Two of these grip an instrument cylinder from opposite sides; each also carries a tilting transducer below. Datum: cylinder axis, z up from the transducer's face, y outward, in mm.

- Cylinder: 144 in diameter, coated, its lower end at z = 172. It rests on a nylon spacer, 12 across, on an M5 screw. Rubber pads of 40 x 44 lie between, 4.3 thick when squeezed.
- M8 bolts draw the pair together, through sleeves of 14 x 56 that stand between them. Rope eyes hang on the upper sleeves, 211 N each.
- Transducer cradle: turns flat against the outer side on an M10 bolt at z = 124, and is locked by another M10 35 above. Its sweep reaches z = 225.
- Load: 422 N upward at y = 287.5, with no lasting bend.
- Width: 280 at most. Sea water.
- 120 a year.

The 422 N acts about 208 outside the plate's middle, so the upright must take 88 N·m. That settles the thickness. Beside the upper M10 hole 39.5 of its 50 width remains: in 10 mm plate the stress is 133 MPa, in 8 mm it would be 208. 316 yields at about 205.

One laser-cut plate forms the upright and two pairs of arms, so no weld joins them. The brake bends each pair to a 90° vee, which grips the cylinder on two pads whatever its exact diameter, with flat lugs at its ends.

The bands are 48 wide and 265 apart, at z = 270 and 535; the lower one starts at 246, above the cradle's sweep. Their roots at the upright have R5.

The lugs of a pair stand 58 apart. The 56 sleeves leave 2 to squeeze, then stop the nuts before the plate yields. Lug holes are drilled after bending, so they line up.

The part in CadQuery (millimetres):

```python
"""Clamp half. One plate: an upright with two pairs of arms, bent to a vee round the tube and back into lugs. It is drawn on the -y side of the cylinder's axis, so outward is -y here."""

import math
import cadquery as cq

CYLINDER_D = 144
CYLINDER_Z = 172
EDGE = 0.5
CLAMP_T, CLAMP_BEND_R, VEE_ANGLE = 10, 15, 45  # thick enough to land the whole rig on one transducer's rim
SPINE_W, SPINE_ROOT_R, BAND_W, BAND_Z, VEE_X, LUG_Y, LUG_BOLT_X = 50, 5, 48, (270, 535), 33, 29, 99
PAD_SQUEEZED = 4.3
REST_D = 12
REST_X = 18
REST_Z = CYLINDER_Z - REST_D / 2
VEE_R = CYLINDER_D / 2 + PAD_SQUEEZED
SPINE_Y = (VEE_R - VEE_X * math.sin(math.radians(VEE_ANGLE))) / math.cos(math.radians(VEE_ANGLE))
LUG_X = VEE_X + (SPINE_Y - LUG_Y) / math.tan(math.radians(VEE_ANGLE))
PIVOT_Z = 124
SLOT_R = 35
CLEARANCE = {3: 3.4, 4: 4.5, 5: 5.5, 6: 6.6, 8: 9, 10: 10.5}


def corners_at(body, *places):
    """The edges that stand on these places of the body's workplane."""

    def stands_there(edge):
        centre = body.plane.toLocalCoords(edge.Center())
        return any(math.dist((centre.x, centre.y), place) < 0.01 for place in places)

    return body.edges().filter(stands_there)


def both_sides(*places):
    return [(way * x, y) for x, y in places for way in (-1, 1)]


def clamp_outline(bolt_x):
    """The upright and its two bands from the front, with the middles of the round lugs so far out."""
    roots = (BAND_Z[0] - BAND_W / 2, BAND_Z[0] + BAND_W / 2, BAND_Z[1] - BAND_W / 2)
    outline = (
        cq.Workplane("XZ")
        .moveTo(-SPINE_W / 2, PIVOT_Z)
        .threePointArc((0, PIVOT_Z - SPINE_W / 2), (SPINE_W / 2, PIVOT_Z))
        .lineTo(SPINE_W / 2, BAND_Z[1])
        .lineTo(-SPINE_W / 2, BAND_Z[1])
        .close()
        .extrude(CYLINDER_D)
        .pushPoints([(0, z) for z in BAND_Z])
        .slot2D(2 * bolt_x + BAND_W, BAND_W)
        .extrude(CYLINDER_D)
    )
    return (
        corners_at(outline, *both_sides(*[(SPINE_W / 2, z) for z in roots]))
        .fillet(SPINE_ROOT_R)
        .pushPoints([(0, PIVOT_Z), (0, PIVOT_Z + SLOT_R)])
        .circle(CLEARANCE[10] / 2)
        .cutBlind(CYLINDER_D)
    )


outline, shift = clamp_outline(LUG_BOLT_X), CLAMP_T * math.tan(math.radians(VEE_ANGLE / 2))
inner = [(VEE_X, -SPINE_Y), (LUG_X, -LUG_Y), (LUG_BOLT_X + BAND_W, -LUG_Y)]
outer = [(x + shift, y - CLAMP_T) for x, y in inner]
right = outer + inner[::-1]

bent = (
    cq.Workplane("XY")
    .polyline(right + [(-x, y) for x, y in reversed(right)])
    .close()
    .extrude(BAND_Z[1] + BAND_W)
)
bent = corners_at(bent, *both_sides(inner[0], outer[1])).fillet(CLAMP_BEND_R)
bent = corners_at(bent, *both_sides(inner[1], outer[0])).fillet(CLAMP_BEND_R + CLAMP_T)

# A clamp bolt enters the right lugs from outside and the left lugs from inside.
clamp = (
    bent.intersect(outline)
    .copyWorkplane(cq.Workplane("XZ", origin=(0, -LUG_Y - CLAMP_T, 0)))
    .pushPoints([(LUG_BOLT_X, z) for z in BAND_Z])
    .cskHole(CLEARANCE[8], CLEARANCE[8] + 4 * EDGE, 90, CLAMP_T)
    .copyWorkplane(cq.Workplane("ZX", origin=(0, -LUG_Y, 0)))
    .pushPoints([(z, -LUG_BOLT_X) for z in BAND_Z])
    .cskHole(CLEARANCE[8], CLEARANCE[8] + 4 * EDGE, 90, CLAMP_T)
    .copyWorkplane(cq.Workplane("XZ"))
    .pushPoints([(REST_X, REST_Z)])
    .circle(5 / 2)
    .cutBlind(CYLINDER_D)
)

result = clamp
```
